We need the pivot pin for a pair of hand scissors, 200,000 a year. It must stay fast in the front blade while the rear blade turns on it, and the owner never adjusts it or takes it out.

Measured along the pin from the front blade's outer face:

- 0 to 2.1 mm: front blade, hardened, 5.0 mm hole with a chamfer 5.7 mm wide at 80 degrees on the outer face.
- 2.1 to 4.2 mm: rear blade, 5.0 mm hole, oiled.
- Then a disc spring, 12 × 5.2 × 0.5 mm. It must work at 0.75 mm high, where it presses with about 194 N.
- Then a washer, 9 × 3.2 × 0.8 mm, that backs the spring and must not move along the pin.
- Cutting puts 1,070 N across the pin where the blades meet.
- The handles reach 4.5 mm either side of the blades' meeting plane; the pin must not stand out past them.
- Rinsed often and stored damp.

Everything hangs on one length. Two blades of 2.1 mm and a spring 0.75 mm high make a shoulder of 4.95 mm, and the washer is clamped against its end. The die sets this length, so nobody adjusts the spring.

Cold heading suits 200,000 stepped pins a year, in C10C, which is soft enough to form; nickel plating protects it, though rolling the tail may crack the plating there.

Under the 8 mm head, a 5.08 mm knurl grips the front blade's 5.0 mm hole. A 4.7 mm groove above the knurl, with the hole's chamfer, takes the metal it sheds, so the head can seat. A heading die cannot form this groove behind the wider knurl, so groove and knurl are rolled in after heading, before plating. The rear blade turns on 4.9 mm. Shear there is 1,070 N / 18.9 mm² = 57 MPa.

The tail is a tube, 3.1 mm outside and 2.1 inside, so it rolls over the washer with little force and does not crush the shoulder. Its rolled rim, 4.6 mm across, ends 4.15 mm from the blades' meeting plane, and the head 3.7 mm, both clear of the table.

The model, in OpenSCAD:

```openscad
// Rivet. Origin: under the head, on the front blade's outer face; the brief's distances run from there to -Z.

$fn = 96;

STRIP = 2.5;
OUTER_STOCK = 0.1;  // ground off each blade's faces at the pivot
INNER_STOCK = 0.3;
BLADE_T = STRIP - OUTER_STOCK - INNER_STOCK;
PIVOT_D = 5;  // the hole in the blades, pierced and shaved in the blades' die
HEAD_D = 8;
HEAD_R = 1.3;
HEAD_H = 1.6;
KNURL_D = PIVOT_D + 0.08;  // fixes the rivet in the front blade
KNURL_L = 1.8;
RELIEF_D = 4.7;  // groove under the head; with the hole's chamfer it takes what the knurl sheds
RELIEF_L = 0.4;
SHOULDER_D = PIVOT_D - 0.1;  // the rear blade turns on it, oiled; 0.08 of play once plated
LEAD = 0.2;  // lead-in at the end of the knurl and of the shoulder
TAIL_D = 3.1;
TAIL_BORE = 2.1;
SET_D = 4.6;
SET_H = 0.5;
SET_R = 0.4;  // its rim as rolled
SPRING_T = 0.5;
LIFT = 0.25;  // the spring's travel in reserve, 0.18 in the tightest pair; it presses with 194 N, and takes up wear
SPRING_H = SPRING_T + LIFT;
WASHER_T = 0.8;
SHOULDER_L = 2 * BLADE_T + SPRING_H;
TAIL_END = -SHOULDER_L - WASHER_T - SET_H;

// quarter circle, clockwise from the angle start
function quarter(centre, r, start) =
    let (steps = $fn / 4)
    [for (i = [0:steps]) let (a = start - 90 * i / steps) centre + r * [cos(a), sin(a)]];

module rivet() {
    rotate_extrude()
        polygon(concat(
            // head
            [[0, HEAD_H]],
            quarter([HEAD_D / 2 - HEAD_R, HEAD_H - HEAD_R], HEAD_R, 90),
            [[HEAD_D / 2, 0]],

            // the relief under the head
            [[RELIEF_D / 2, 0], [RELIEF_D / 2, -RELIEF_L]],

            // knurl, shoulder and tail
            [
                [KNURL_D / 2, -RELIEF_L],
                [KNURL_D / 2, -KNURL_L],
                [SHOULDER_D / 2, -KNURL_L - LEAD],
                [SHOULDER_D / 2, LEAD - SHOULDER_L],
                [SHOULDER_D / 2 - LEAD, -SHOULDER_L],
                [TAIL_D / 2, -SHOULDER_L],
                [TAIL_D / 2, -SHOULDER_L - WASHER_T]
            ],

            // the hollow tail and its rolled rim
            [[SET_D / 2, -SHOULDER_L - WASHER_T]],
            quarter([SET_D / 2 - SET_R, TAIL_END + SET_R], SET_R, 0),
            quarter([TAIL_BORE / 2 + SET_R, TAIL_END + SET_R], SET_R, -90),
            [[TAIL_BORE / 2, -SHOULDER_L], [0, -SHOULDER_L]]
        ));
}

rivet();
```
